The spring balancer of a robot arm swings on two pivots, and this part carries them on the robot's frame. Take the middle of the frame's seat as datum: a milled face 140 mm long and 360 mm wide, with eight M16 threads at 46 mm to front and rear and at 100 and 135 mm to each side, and two 8 mm dowels at 160 mm to each side. The pivot axis lies 235 mm above the seat and 80 mm behind its middle. Each pivot runs in a ball bearing of 80 mm outside diameter and 18 mm width, closed outside by an 8 mm cap. Between the pivots hangs a cylinder of 312 mm diameter, whose bosses are 356 mm apart over their faces. From 82 mm behind the pivots its rear end is a flange 340 mm across flats, with the front edge rounded to 12 mm. The cylinder swings from 8° below level to 28.4° above. It pulls with up to 32 kN, forward and 28° upward, many times an hour. The place is hosed down. Make 1,500 a year.

The pull tips the part forward: about the seat's front edge, 28.3 kN x 235 mm + 15.0 kN x 150 mm = 8.9 kN m. The four rear screws, 116 mm from that edge, take about 19 kN each, which M16 screws of class 12.9 bear easily.

A U of ductile iron, sand cast in one piece, needs no welds at the foot, where the bending is greatest. The cheeks are 40 mm thick and about 140 mm deep there, which gives some 25 MPa. They stand 362 mm apart, 3 mm clear of each boss. The foot is 45 mm thick and joins them with 26 mm radii. If its upper rear edge were sharp, the cylinder's flange would pass it by under 3 mm at 28.4°, which the tolerances of two raw castings can use up. A 10 mm chamfer along that edge, which ends 15 mm short of the radii, leaves about 9 mm.

The bearing bores are 32 mm deep from outside and end at an 8 mm shoulder, so bearing and cap go in from the open side. About 15 mm of iron is left round the bearings at the thinnest place; at the mouth, round the cap, the 8 mm radius on the cheek's edge brings it down to about 6 mm. One dowel gets a round hole, the other a slot 10 mm long, so spacing errors cannot jam the joint.

CAD program (FreeCAD, mm):

```python
"""Cradle. X points forward and Z up; the middle of the frame's seat, the brief's datum, lies at (-295, -185, 420)."""

import math
import FreeCAD as App
import Part
from FreeCAD import Vector

X, Y, Z = Vector(1, 0, 0), Vector(0, 1, 0), Vector(0, 0, 1)
LEAD_IN = 0.8
HOUSED = 0.03  # off the bore, N7, round a bearing's outer ring
DOWEL_D, DOWEL_LENGTH = 8, 20  # ISO 2338
DOWEL_SLOT = 10  # length of the slot, H7 across, for a dowel that only keeps its joint from turning
CLEARANCE = {16: 17.5}
HEAD = {16: 24}  # ISO 4762
CRADLE_SEAT, CRADLE_X, CRADLE_HALF, CRADLE_FOOT = 420, (-365, -225), 180, 45  # about its middle, the seat takes 7.9 kN m from the balancer
PIVOT_X, BALANCER_Y, PIVOT_Z = -375, -185, 655
CHEEK_IN, CHEEK_OUT = 181, 221
SEATS = {"Pivot bearing": 80 - HOUSED}  # ball bearing 6208-2RS


def outline(corners):
    """A flat face through corners (x, y, z) or (x, y, z, radius)."""
    points, ends, edges = [Vector(*c[:3]) for c in corners], [], []
    for k, (p, corner) in enumerate(zip(points, corners)):
        if len(corner) == 3:
            ends.append((p, None, p))
            continue
        a, b = (points[k - 1] - p).normalize(), (points[(k + 1) % len(points)] - p).normalize()
        half, r = a.getAngle(b) / 2, corner[3]
        reach = r / math.tan(half)
        ends.append((p + a * reach, p + (a + b).normalize() * (r / math.sin(half) - r), p + b * reach))
    for (start, middle, end), after in zip(ends, ends[1:] + ends[:1]):
        if middle is not None:
            edges.append(Part.Arc(start, middle, end).toShape())
        edges.append(Part.LineSegment(end, after[0]).toShape())
    return Part.Face(Part.Wire(edges))


def key_outline(width, length, centre):
    """A round-ended slot with its length along Y."""
    r, s = width / 2, (length - width) / 2
    a, b = centre + Vector(r, -s, 0), centre + Vector(r, s, 0)
    c, d = centre + Vector(-r, s, 0), centre + Vector(-r, -s, 0)
    return Part.Face(Part.Wire([
        Part.LineSegment(a, b).toShape(),
        Part.Arc(b, centre + Vector(0, s + r, 0), c).toShape(),
        Part.LineSegment(c, d).toShape(),
        Part.Arc(d, centre + Vector(0, -s - r, 0), a).toShape(),
    ]))


def bore(d, depth, mouth, way):
    """A seat with its lead-in, from its mouth into the metal."""
    lead = Part.makeCone(d / 2 + LEAD_IN, d / 2, LEAD_IN, mouth, way)
    return lead.fuse(Part.makeCylinder(d / 2, depth - LEAD_IN, mouth + way * LEAD_IN, way))


def cradle_casting():
    rear, front = CRADLE_X
    y0 = BALANCER_Y - CHEEK_OUT
    casting = outline([
        (rear, y0, CRADLE_SEAT), (front, y0, CRADLE_SEAT), (front, y0, 490, 60),
        (PIVOT_X + 46, y0, PIVOT_Z + 58, 56), (PIVOT_X - 82, y0, PIVOT_Z + 58, 56), (rear - 8, y0, 500, 80),
    ]).extrude(Y * (2 * CHEEK_OUT))
    rims = [e for e in casting.Edges if e.BoundBox.YLength < 0.1 and e.BoundBox.ZMax > CRADLE_SEAT + 1]
    casting = casting.makeFillet(8, rims)

    floor = CRADLE_SEAT + CRADLE_FOOT
    casting = casting.cut(outline([
        (-500, BALANCER_Y - CHEEK_IN, floor, 26), (-500, BALANCER_Y + CHEEK_IN, floor, 26),
        (-500, BALANCER_Y + CHEEK_IN, 800), (-500, BALANCER_Y - CHEEK_IN, 800),
    ]).extrude(X * 300))
    casting = casting.cut(outline([
        (rear + x, BALANCER_Y - 140, floor + z) for x, z in ((-14, -20), (11, 5), (-14, 5))
    ]).extrude(Y * 280))  # a chamfer of 10, where the balancer's flange swings past the foot
    for side in (1, -1):  # the cheeks overhang the seat
        casting = casting.cut(outline([
            (-500, BALANCER_Y + side * y, CRADLE_SEAT + z)
            for y, z in ((CRADLE_HALF, 0), (CHEEK_OUT + 1, 0), (CHEEK_OUT + 1, 34))
        ]).extrude(X * 300))
    return casting.removeSplitter()


def cradle_cuts():
    cuts = []
    for side in (1, -1):
        mouth, way = Vector(PIVOT_X, BALANCER_Y + side * CHEEK_OUT, PIVOT_Z), Y * -side
        cuts.append(bore(SEATS["Pivot bearing"], 32, mouth, way))
        cuts.append(bore(66, 9, mouth + way * 32, way))

    grip = CRADLE_FOOT - 3
    for x in (CRADLE_X[0] + 24, CRADLE_X[1] - 24):
        for y in (-135, -100, 100, 135):
            under_head = Vector(x, BALANCER_Y + y, CRADLE_SEAT + grip)
            cuts.append(Part.makeCylinder((HEAD[16] + 2) / 2, 5, under_head))
            cuts.append(Part.makeCylinder(CLEARANCE[16] / 2, grip + 1, under_head, -Z))

    # The first dowel places the cradle; the last dowel stands in a slot that points there.
    middle = sum(CRADLE_X) / 2
    first = Vector(middle, BALANCER_Y + 20 - CRADLE_HALF, CRADLE_SEAT)
    last = Vector(middle, BALANCER_Y + CRADLE_HALF - 20, CRADLE_SEAT)
    cuts.append(Part.makeCylinder(DOWEL_D / 2, DOWEL_LENGTH / 2 + 3, first))
    cuts.append(key_outline(DOWEL_D, DOWEL_SLOT, last - Z).extrude(Z * (DOWEL_LENGTH / 2 + 2)))
    return cuts


part = cradle_casting()
for cut in cradle_cuts():
    part = part.cut(cut)

result = part.removeSplitter()
Part.show(result)
```
